Your part links a thumb-worked yoke to the inside of a cable lock. Two are used: one pushes the lock's cam, and the other keeps the yoke level.

The lock's body is 8 mm wide. Each pin crosses it in a slot 2.2 mm high and 6 mm long, and must have 4 mm of travel there. The yoke is 0.7 mm spring strip that straddles the body and pinches it. Measure from the inner face of its far leg, which lies against the body. That leg has a 1.25 mm hole for the pin. The near leg has a 2.1 mm hole and must stay free to slide along the pin, or the yoke loses its pinch.

Allow for a hard thumb push of 50 N against a slot's end. The pin must never work loose, and it gets damp. At two per lock, we need 400 a year.

The slot fixes the diameter: 2 mm in 6 mm leaves the 4 mm of travel. The pin has to be fastened in one leg only, so I give it a shoulder and a 1.2 mm spigot for the far leg. The spigot is peened over into a head 2 mm across. Stainless 304 is soft enough for that and doesn't rust. The pin is turned from bar in one setting, with a plain 1.2 mm spigot 2 mm long: 0.7 mm for the leg, and 1.3 mm to fill the hole and make the head.

The head stands 0.7 mm from the shoulder, which is just the thickness of the leg between them. A neck of 0.8 mm would leave the pin 0.1 mm loose, which the brief rules out. On the pin itself nothing is cut there: the spigot keeps its 2 mm, and its head must be peened down tight on the leg.

From the shoulder it runs 8.8 mm: 8 mm through the body, 0.7 mm through the near leg and 0.1 mm past it. The near leg slides on the full 2 mm with 0.1 mm of play, and its edge finds a 0.2 mm chamfer on the pin's end. If half of a 50 N push goes through the spigot, its 1.13 mm² sees 22 MPa in shear.

The part in build123d (millimetres):

```python
"""Yoke pin."""

from build123d import *

PIN_D = 2
YOKE_PIN_L, YOKE_PIN_SPIGOT, YOKE_PIN_HEAD = 8.8, 1.2, (2, 0.5)
YOKE_T = 0.7


def turned(profile):
    """A closed outline of (radius, z) corners for a revolve; a third number rounds that corner."""
    with BuildSketch(Plane.XZ) as section:
        Polygon(*[p[:2] for p in profile], align=None)
        for p in profile:
            if len(p) > 2:
                fillet(section.vertices().sort_by_distance((p[0], p[1], 0))[0], p[2])
    return section.sketch.faces()[0]


YOKE_PIN_NECK = YOKE_T  # the head is peened down tight on the leg


def yoke_pin_profile(end):
    return [(0, -YOKE_PIN_L), (PIN_D / 2 - 0.2, -YOKE_PIN_L), (PIN_D / 2, 0.2 - YOKE_PIN_L), (PIN_D / 2, 0), (YOKE_PIN_SPIGOT / 2, 0), *end]


d, h = YOKE_PIN_HEAD
with BuildPart() as part:  # solid, with a shoulder; drawn with its spigot already peened over the yoke's far leg
    revolve(turned(yoke_pin_profile([(YOKE_PIN_SPIGOT / 2, YOKE_PIN_NECK), (d / 2, YOKE_PIN_NECK), (d / 2, YOKE_PIN_NECK + h, 0.4), (0, YOKE_PIN_NECK + h)])), Axis.Z)

result = part.part
```
